The case of a benchtop pump needs its right-hand wall, seen from the front: 2,000 a year. In mm, x runs back from the front face, y out from the middle, z up from the bench.

The shell, 1.5 mm stainless 304, ends at y 78.5; the case may reach y 80. The shell's outline (x, z) is (0, 9.5), (0, 123.5), (90, 184), (250, 146), (250, 9.5), rounded 8 at the upper corners and 3 at the lower. Its front and rear turn in 20 at the bottom, mitred at 45°.

A floor plate below z 9.5 is held by M4 screws at y 66, x 73 and 184.5; the feet have theirs at x 28.5 and 221.5, and bear 46 N together. Parts reaching out to y 55 are put in from below. The floor plate follows them, and carries a cable-tie mount that reaches out to y 59. The outside is wiped with ethanol.

The wall is welded to the shell, so I take the same sheet, 1.5 mm stainless 304, cut by laser and bent once. It lies over the shell's edge, from y 78.5 to 80, and follows the shell's whole outline. The seam then runs along the outer corner, where the welding laser reaches it and the weld can be dressed.

The bottom edge turns in as a flange 20 mm wide, with 1.5 mm inside radius and ends cut at 45 degrees to meet the shell's flanges. It stops at y 60, 5 mm clear of the parts that are put in before the floor plate, and 1 mm clear of the tie mount that comes up on the plate.

Floor plate and feet need M4 threads, but 1.5 mm of sheet holds only 1.5 / 0.7 = 2 turns. The flange therefore has four 5.4 mm holes for pressed-in clinch nuts. They stand at y 66, which leaves 3.3 mm of steel between hole and free edge. That is a little less than catalogues ask for, so the pressing is to be tested.

CAD program (CadQuery, mm):

```python
"""Near side: the case's right-hand wall. It lies at negative y here: the brief's y 80 is y -80."""

from math import sqrt
import cadquery as cq

SHEET, BEND_R, ROUND_R, FLANGE = 1.5, 1.5, 6.5, 20
LENGTH, WIDTH, UNDER = 250, 160, 9.5
EAVE, RIDGE, TAIL = (0, 123.5), (90, 184), (LENGTH, 146)
INSIDE = WIDTH / 2 - SHEET
SCREW_Y, FOOT_X, CHASSIS_X = 66, (28.5, 221.5), (73, 184.5)
FEET = [(x, -SCREW_Y) for x in FOOT_X]
CHASSIS_SCREWS = [(x, -SCREW_Y) for x in CHASSIS_X]

# welded onto the shell's edge; the seam is drawn square and not dressed round
bend = BEND_R + SHEET
bend_y, bend_z = bend - WIDTH / 2, UNDER + bend

wall = (
    cq.Workplane("XZ", origin=(0, -INSIDE, 0))
    .polyline([(0, bend_z), (LENGTH, bend_z), TAIL, RIDGE, EAVE])
    .close()
    .extrude(SHEET)
    .edges("|Y and (not <Z)")
    .fillet(ROUND_R + SHEET)
)

# bottom flange with its bend, mitred at both ends
mitred = (
    cq.Workplane("XY", origin=(0, 0, UNDER))
    .polyline([
        (bend, -WIDTH / 2),
        (LENGTH - bend, -WIDTH / 2),
        (LENGTH - bend, bend_y),
        (LENGTH - FLANGE, FLANGE - WIDTH / 2),
        (FLANGE, FLANGE - WIDTH / 2),
        (bend, bend_y),
    ])
    .close()
    .extrude(bend)
)
flange = (
    cq.Workplane("YZ")
    .moveTo(-WIDTH / 2, bend_z)
    .threePointArc((bend_y - bend / sqrt(2), bend_z - bend / sqrt(2)), (bend_y, UNDER))
    .lineTo(FLANGE - WIDTH / 2, UNDER)
    .lineTo(FLANGE - WIDTH / 2, UNDER + SHEET)
    .lineTo(bend_y, UNDER + SHEET)
    .threePointArc((bend_y - BEND_R / sqrt(2), bend_z - BEND_R / sqrt(2)), (-INSIDE, bend_z))
    .close()
    .extrude(LENGTH)
    .intersect(mitred)
)

holes = (
    cq.Workplane("XY", origin=(0, 0, UNDER))
    .pushPoints(FEET + CHASSIS_SCREWS)
    .circle(5.4 / 2)
    .extrude(SHEET)
)

result = wall.union(flange).cut(holes)
```
